- Stiffens the thin lower nose skin of a flying car's body and ties it to the frame's keel; one on each side.
- It stands square to the direction of travel. Datum: y from the centre plane, h up from the keel's underside.
- The skin is formed ASA, 1.2 mm thick. Its outside passes about y 230 at h 23, 295 at h 70, 320 at h 123 and 335 at h 196.
- A window opening in the skin begins at h 255.
- On the keel is a flat aluminium lug with an M5 thread at y 70, h 60. The former lies flat against it.
- The skin warms in the sun and grows more than the frame.
- Loads are the skin's own weight and the rotors' downwash.
- Four needed yearly.

The skin is ASA, so the former is too: it cements well and grows at the same rate. It is laser cut from 3 mm sheet, because everything it touches lies in one plane.

A band 28 mm wide follows the inside of the skin with 0.1 mm for cement, and ends at h 245, 10 mm under the window. The skin leans along the craft, so the square-cut edge is set to clear it at both faces of the sheet.

The lug lies well inboard of the band. Two arms, each 24 mm wide, run from it to different places on the band and form a triangle, so the fixing can't swing up or down as it would on one arm.

The ear is 28 mm across with a 10 mm hole for the M5 screw. Under a wide washer it can slide 2.5 mm each way as the skin warms.

CAD program (build123d, mm):

```python
"""Chin former, flat on its rear face: X is the brief's y, and Y is its h less 1000."""

from collections import namedtuple
from build123d import *

POD_WALL = 1.2
BOND, SEAM_GAP = 0.1, 0.2  # glue line; how near the cutting plane a point of the skin's section must lie
BELLY, RIM, FRAME_TOP, SEAM_X = -1000, -60, 25, 80
WATERLINES = {
    -1010: [(1680, 0), (1660, 45), (1600, 90), (1520, 125), (1440, 150), (1360, 170), (1280, 190), (1090, 225), (800, 245), (600, 240), (450, 225), (340, 205),
            (260, 180), (210, 158), (180, 140), (160, 124), (146, 108), (136, 92), (129, 77), (123, 62), (118, 47), (114, 32), (111, 16), (108, 0)],
    -980: [(1910, 0), (1880, 72), (1785, 140), (1655, 195), (1520, 235), (1405, 262), (1290, 288), (1090, 326), (800, 362), (600, 378), (450, 382), (320, 378),
           (170, 368), (30, 345), (-60, 315), (-115, 280), (-150, 245), (-175, 210), (-192, 175), (-204, 140), (-214, 105), (-222, 70), (-228, 35), (-234, 0)],
    -930: [(2080, 0), (2048, 90), (1910, 170), (1722, 244), (1560, 290), (1430, 318), (1300, 344), (1090, 380), (800, 416), (600, 432), (450, 444), (320, 470),
           (150, 530), (-90, 620), (-340, 650), (-510, 620), (-560, 520), (-576, 430), (-590, 350), (-602, 280), (-614, 210), (-625, 140), (-635, 70), (-645, 0)],
    -880: [(2145, 0), (2112, 102), (1955, 188), (1755, 260), (1580, 304), (1436, 332), (1306, 355), (1090, 390), (800, 424), (600, 441), (450, 452), (312, 495),
           (135, 600), (-125, 725), (-430, 775), (-700, 750), (-722, 580), (-736, 455), (-748, 378), (-762, 305), (-775, 232), (-786, 160), (-796, 82), (-806, 0)],
    -810: [(2170, 0), (2138, 115), (1980, 205), (1775, 274), (1592, 316), (1440, 343), (1310, 364), (1090, 397), (800, 429), (600, 446), (450, 457), (310, 500),
           (130, 610), (-130, 738), (-435, 788), (-705, 762), (-734, 585), (-750, 465), (-790, 405), (-835, 335), (-865, 258), (-885, 178), (-900, 92), (-914, 0)],
    -705: [(2160, 0), (2128, 132), (1985, 228), (1780, 294), (1595, 337), (1440, 364), (1315, 381), (1090, 407), (800, 435), (600, 455), (450, 468), (310, 490),
           (130, 575), (-120, 700), (-390, 745), (-590, 708), (-645, 570), (-690, 470), (-810, 438), (-925, 388), (-990, 308), (-1022, 214), (-1042, 110), (-1060, 0)],
    -590: [(2105, 0), (2082, 142), (1962, 248), (1780, 316), (1595, 360), (1440, 386), (1320, 400), (1090, 420), (800, 446), (600, 470), (450, 492), (310, 510),
           (140, 545), (-80, 630), (-290, 675), (-450, 640), (-550, 545), (-660, 478), (-820, 444), (-1000, 402), (-1110, 335), (-1162, 240), (-1192, 125), (-1214, 0)],
    -500: [(2040, 0), (2022, 146), (1928, 262), (1765, 332), (1590, 378), (1440, 404), (1325, 416), (1090, 432), (800, 458), (600, 492), (460, 518), (320, 532),
           (160, 545), (-50, 558), (-270, 566), (-430, 558), (-540, 533), (-650, 498), (-820, 458), (-1040, 416), (-1185, 360), (-1262, 275), (-1298, 140), (-1322, 0)],
    -420: [(1975, 0), (1958, 148), (1882, 278), (1742, 345), (1585, 394), (1435, 426), (1335, 438), (1090, 448), (805, 476), (615, 514), (495, 548), (370, 575),
           (200, 598), (-20, 612), (-270, 622), (-460, 620), (-558, 595), (-650, 540), (-820, 480), (-1075, 442), (-1255, 400), (-1340, 305), (-1385, 155), (-1410, 0)],
    -360: [(1918, 0), (1903, 150), (1838, 290), (1712, 355), (1565, 406), (1428, 458), (1348, 464), (1090, 462), (810, 496), (625, 552), (525, 602), (420, 622),
           (240, 643), (0, 655), (-270, 670), (-475, 690), (-548, 672), (-622, 585), (-812, 458), (-1088, 408), (-1300, 422), (-1398, 335), (-1446, 170), (-1472, 0)],
    -300: [(1856, 0), (1842, 152), (1790, 300), (1677, 363), (1545, 416), (1428, 486), (1362, 468), (1090, 409), (808, 470), (610, 595), (538, 668), (450, 672),
           (255, 696), (0, 706), (-265, 720), (-460, 765), (-518, 735), (-597, 612), (-807, 464), (-1090, 404), (-1332, 440), (-1445, 378), (-1502, 192), (-1530, 0)],
    -170: [(1712, 0), (1702, 158), (1662, 312), (1590, 380), (1505, 436), (1430, 496), (1368, 467), (1090, 405), (805, 468), (583, 632), (490, 785), (440, 840),
           (262, 832), (0, 830), (-262, 845), (-420, 905), (-467, 825), (-579, 638), (-805, 468), (-1090, 405), (-1358, 458), (-1485, 450), (-1572, 245), (-1608, 0)],
    -105: [(1640, 0), (1630, 160), (1597, 312), (1545, 396), (1484, 466), (1432, 500), (1372, 467), (1090, 405), (805, 468), (575, 643), (461, 855), (428, 990),
           (280, 1020), (0, 1030), (-280, 1025), (-426, 1000), (-457, 863), (-574, 645), (-805, 468), (-1090, 405), (-1369, 465), (-1496, 490), (-1596, 275), (-1636, 0)],
    -78: [(1610, 0), (1601, 161), (1572, 312), (1529, 405), (1480, 478), (1434, 502), (1374, 468), (1090, 405), (805, 468), (574, 645), (455, 868), (419, 1100),
          (292, 1140), (0, 1140), (-292, 1140), (-419, 1100), (-454, 870), (-573, 646), (-805, 468), (-1090, 405), (-1372, 467), (-1501, 508), (-1603, 288), (-1645, 0)],
    -50: [(1578, 0), (1570, 162), (1545, 312), (1512, 415), (1476, 488), (1435, 504), (1375, 468), (1090, 405), (805, 468), (573, 646), (453, 873), (416, 1125),
          (295, 1156), (0, 1156), (-295, 1156), (-416, 1125), (-453, 873), (-573, 646), (-805, 468), (-1090, 405), (-1375, 468), (-1505, 525), (-1610, 300), (-1654, 0)],
}
SHEET_HOLE = 6
COVER_HOLE = 10
BOOM = (60, 60, 2.5)
RAIL = (40, 80, 2)
KEEL = (60, 80, 3)
RAIL_Y = 200
BOOM_LOW = FRAME_TOP - BOOM[1]
RAIL_TOP = BELLY + RAIL[1]
HANGER_X = 1000
TAIL_STAY_X = -880
FORMER_T, FORMER_W, EAR_R, EAR_W = 3, 28, 14, 24
POD_LUG = (52, 20, 6)
LUG_REACH = 40
RAIL_EAR, KEEL_EAR = ((face + LUG_REACH, RAIL_TOP - 20) for face in (RAIL_Y + RAIL[0] / 2, KEEL[0] / 2))
KNEE_EAR, LINTEL_EAR = ((y, BOOM_LOW - LUG_REACH) for y in (270, 930))
Former = namedtuple("Former", "shell axis station reach bolts ear", defaults=[(), ()])
SILL = ((236, 700, BELLY, -510), [(410, -943), (603, -825), (545, -573)], [RAIL_EAR, (260, -980), (300, -975)])
LINTEL = ((875, 1100, -200, RIM), [(1005, -89)], [LINTEL_EAR, (900, -135), (965, -110)])
UNDER_RIM = RIM - FORMER_T - BOND
FORMERS = {
    "Nose flange": Former("Front", 1, 0, (1800, 2200, -880, -350), [(2123, -836), (2111, -684), (2031, -537), (1910, -392)]),
    "Cheek former": Former("Front", 0, 1630, (200, 500, -790, -200)),
    "Chin former": Former("Front", 0, 1500, (185, 500, BELLY, -755), ear=[KEEL_EAR, (205, -975), (290, -905)]),
    "Front knee": Former("Front", 0, HANGER_X - POD_LUG[2], (300, 500, -580, UNDER_RIM), ear=[KNEE_EAR, (415, -95), (415, -240)]),
    "Door former": Former("Front", 0, 770, (310, 600, BELLY, UNDER_RIM), ear=[RAIL_EAR, (330, -968), (405, -895)]),
    "Front sill flange": Former("Front", 0, SEAM_X, *SILL),
    "Front lintel flange": Former("Front", 0, SEAM_X, *LINTEL),
    "Front rim flange": Former("Front", 2, RIM - FORMER_T, (380, 1700, 1, 1000)),
    "Rear sill flange": Former("Rear", 0, SEAM_X - FORMER_T, *SILL),
    "Rear lintel flange": Former("Rear", 0, SEAM_X - FORMER_T, *LINTEL),
    "Sponson former": Former("Rear", 0, -230, (236, 1100, BELLY, RIM), ear=[RAIL_EAR, (340, -950)]),
    "Tail knee": Former("Rear", 0, TAIL_STAY_X - POD_LUG[2], (300, 500, -455, UNDER_RIM), ear=[KNEE_EAR, (445, -95), (445, -240)]),
    "Tail flange": Former("Rear", 1, 0, (-1700, -560, BELLY, UNDER_RIM), [(-659, -895), (-902, -785), (-1151, -602), (-1382, -406), (-1538, -223), (-1601, -94)]),
    "Rear rim flange": Former("Rear", 2, RIM - FORMER_T, (-1700, -380, 1, 1000)),
}
UP = (0, 0, 1)


def outline(corners):
    """A flat face from corners (u, v) or (u, v, radius)."""
    with BuildSketch() as sketch:
        Polygon(*[c[:2] for c in corners], align=None)
        for u, v, radius in (c for c in corners if len(c) == 3):
            fillet(sketch.vertices().sort_by_distance((u, v, 0))[0], radius)
    face = sketch.face()
    return face if face.normal_at().Z > 0 else -face


def blend(handles, t):
    """Point and slope of the curve that these handles fair; t = 0 lies at the second handle."""
    i = max(0, min(int(t), len(handles) - 4))
    f, g = t - i, 1 - t + i
    shares = ((g**3 / 6, f**3 / 2 - f * f + 2 / 3, g**3 / 2 - g * g + 2 / 3, f**3 / 6), (-g * g / 2, 1.5 * f * f - 2 * f, 2 * g - 1.5 * g * g, f * f / 2))
    return [[sum(w * p[k] for w, p in zip(share, handles[i:])) for k in range(3)] for share in shares]


def both_sides(row):
    """A waterline carried five handles across the centre plane at the nose and three at the tail."""
    return [(x, -y) for x, y in row[5:0:-1]] + row + [(x, -y) for x, y in row[-2:-5:-1]]


POD = [[(x, y, z) for x, y in both_sides(row)] for z, row in WATERLINES.items()]
POD = [[tuple(Vector(a) * 2 - Vector(b)) for a, b in zip(POD[0], POD[1])], *POD, [tuple(Vector(a) * 2 - Vector(b)) for a, b in zip(POD[-1], POD[-2])]]
KEEL_TO_RIM = (0, len(WATERLINES) - 1)


def disc(d, z0, z1, at=((0, 0),), mode=Mode.ADD):
    with Locations(*[(x, y, (z0 + z1) / 2) for x, y in at]):
        Cylinder(d / 2, abs(z1 - z0), mode=mode)


def bore(d, z0, z1, at=((0, 0),)):
    disc(d, z0, z1, at, Mode.SUBTRACT)


def plate(face, thickness, holes, windows=()):
    """A flat piece on z = 0; holes are listed by their diameter."""
    with BuildPart() as piece:
        extrude(face, thickness, dir=UP)
        for d, centres in holes.items():
            bore(d, 0, thickness, centres)
        for window in windows:
            extrude(outline(window), thickness, mode=Mode.SUBTRACT)
    return piece.part


def under_skin(level, station):
    """A point a glue line under the pod's skin, and the way inward from there."""
    first = int(station)
    line, climb = zip(*(blend([section[k] for section in POD], level) for k in range(first, first + 4)))
    (p, along), (up, _) = blend(line, station - first), blend(climb, station - first)
    inward = Vector(up).cross(Vector(along)).normalized()
    return tuple(Vector(p) + Vector(0, BOND) + inward * (POD_WALL + BOND)), tuple(inward)


def skin_section(shell, axis, value):
    """Where a plane cuts the inside of the left skin: at each step up or along it, the point and the way inward in that plane."""
    nose, tail = 4, len(POD[0]) - 5
    steps = (nose, tail) if axis == 2 else KEEL_TO_RIM
    rising = [(tail, nose), (nose, nose + 1) if shell == "Front" else (tail, tail - 1), KEEL_TO_RIM][axis]
    section = {}
    for k in range(8 * steps[0], 8 * steps[1] + 1):
        low, high = rising
        for _ in range(20):
            middle = (low + high) / 2
            p, inward = under_skin(middle, k / 8) if axis == 2 else under_skin(k / 8, middle)
            low, high = (middle, high) if p[axis] < value else (low, middle)
        if abs(p[axis] - value) < SEAM_GAP:
            section[k] = Vector(p[:axis] + p[axis + 1:]), Vector(inward[:axis] + inward[axis + 1:]).normalized()
    return section


name = "Chin former"

shell, axis, station, (u0, u1, v0, v1), bolts, ear = FORMERS[name]
near, far = (skin_section(shell, axis, station + t) for t in (0, FORMER_T))
# The square-cut edge clears the skin at both faces.
edge = [(p + n * max(0, (far[k][0] - p).dot(n)), n) for k, (p, n) in near.items() if k in far and u0 - 60 < p.X < u1 + 60 and v0 - 30 < p.Y < v1 + 30]
outside, middle, inside = ([p + n * depth for p, n in edge] for depth in (0, FORMER_W / 2, FORMER_W))
with BuildSketch() as shape:
    with BuildLine():
        Spline(*outside)
        Spline(*inside)
        for k in (0, -1):
            Line(outside[k], inside[k])
    make_face()
    Polygon((u0, v0), (u1, v0), (u1, v1), (u0, v1), align=None, mode=Mode.INTERSECT)
    for place in ear[1:]:
        foot = min(middle, key=lambda p: (p - Vector(place)).length)
        SlotCenterPoint((foot + Vector(ear[0])) / 2, foot, EAR_W)
    for centre in (*bolts, *ear[:1]):
        with Locations(centre):
            Circle(EAR_R)

result = plate(shape.face(), FORMER_T, {d: holes for d, holes in ((SHEET_HOLE, bolts), (COVER_HOLE, ear[:1])) if holes})
```
